- Job: carry the second bearing of a robot's lower arm. The arm's other side is bolted to a driven shaft, and the two must end up in line although the housings between them vary.
- Datum: the arm's mid-plane, on the shoulder axis.
- Bearing: 120 × 150 × 16, from 64 to 80 mm. The arm turns on its outer ring, and the arm's side face is at 84.
- Fixed seat: a gear case's flat ring at 123 mm, radii 85 to 128, with eight M8 threads on a 200 mm circle.
- Inside that ring a step left from the casting, radius 85, stands out to 121, and the case's hub, radius 83, stands out to 115. A circlip 113 mm across, on the shaft there, reaches to 113.
- A 100 mm crank hub turns through the middle. The crank's arm swings in front of the support, and reaches to 49.
- Radial load up to 11 kN, in any direction.
- One per robot, 1,000 a year.

Alignment settles the fastening. A pilot would force the bearing to the gear case's position, so there is none. The flange has 10 mm holes for its M8 bolts, which lets it shift 1 mm each way. The arm's bore sets the support in line, and the bolts are tightened last. At a friction of 0.15 each must clamp 11 / (8 × 0.15) = 9.2 kN.

The rest is a stepped ring turned from C45. Its nose is a 120 mm seat with a 128 mm shoulder behind the bearing and a circlip groove in front. The 108 mm bore clears the crank hub by 4 mm all round.

Farther back the bore opens to 136 mm in front of the circlip, and to 172 mm round the circlip, the case's hub and the step, which it clears by 1 mm, just the shift that the holes allow. That leaves a wall of 4 mm just before the 9 mm flange. With the load 40 mm away it bends to about 5 MPa.

The model, in CadQuery:

```python
"""Bearing support. Goes into the lower arm first, whose bore sets it in line with the driven shaft's two bearings. It is clamped last, by spanner, through its wide holes."""

import cadquery as cq

LEAD_IN = 0.5
SEAT = 0.01
RING_FACE = -12
RING_SCREW_R = 100
CASE_Y = 135
SUPPORT_SEAT, SUPPORT_T = (64, 80), 9

(low, high), back = SUPPORT_SEAT, CASE_Y + RING_FACE
start = low - 13.2
seat_r = (120 + SEAT) / 2

# The turned profile (radius, height), with a lead-in on each outer corner but a groove's.
outside = [
    (seat_r - LEAD_IN, start),
    (seat_r, start + LEAD_IN),
    (seat_r, low - 4.15),
    (58, low - 4.15),
    (58, low),
    (seat_r, low),
    (seat_r, high),
    (64 - LEAD_IN, high),
    (64, high + LEAD_IN),
    (64, 92),
    (90 - LEAD_IN, 92),
    (90, 92 + LEAD_IN),
    (90, back - SUPPORT_T),
    (114 - LEAD_IN, back - SUPPORT_T),
    (114, back - SUPPORT_T + LEAD_IN),
    (114, back - LEAD_IN),
    (114 - LEAD_IN, back),
]
inside = [
    (54 + LEAD_IN, start),
    (54, start + LEAD_IN),
    (54, 102 - LEAD_IN),
    (54 + LEAD_IN, 102),
    (68, 102),
    (68, 111 - LEAD_IN),
    (68 + LEAD_IN, 111),
    (86, 111),
    (86, back - LEAD_IN),
    (86 + LEAD_IN, back),
]

piece = (
    cq.Workplane("XZ")
    .polyline(outside + inside[::-1])
    .close()
    .revolve(360, (0, 0), (0, 1))
)

result = (
    piece.faces(">Z")
    .workplane(origin=(0, 0, back))
    .polarArray(RING_SCREW_R, 22.5, 360, 8)
    .hole(10)
)
```
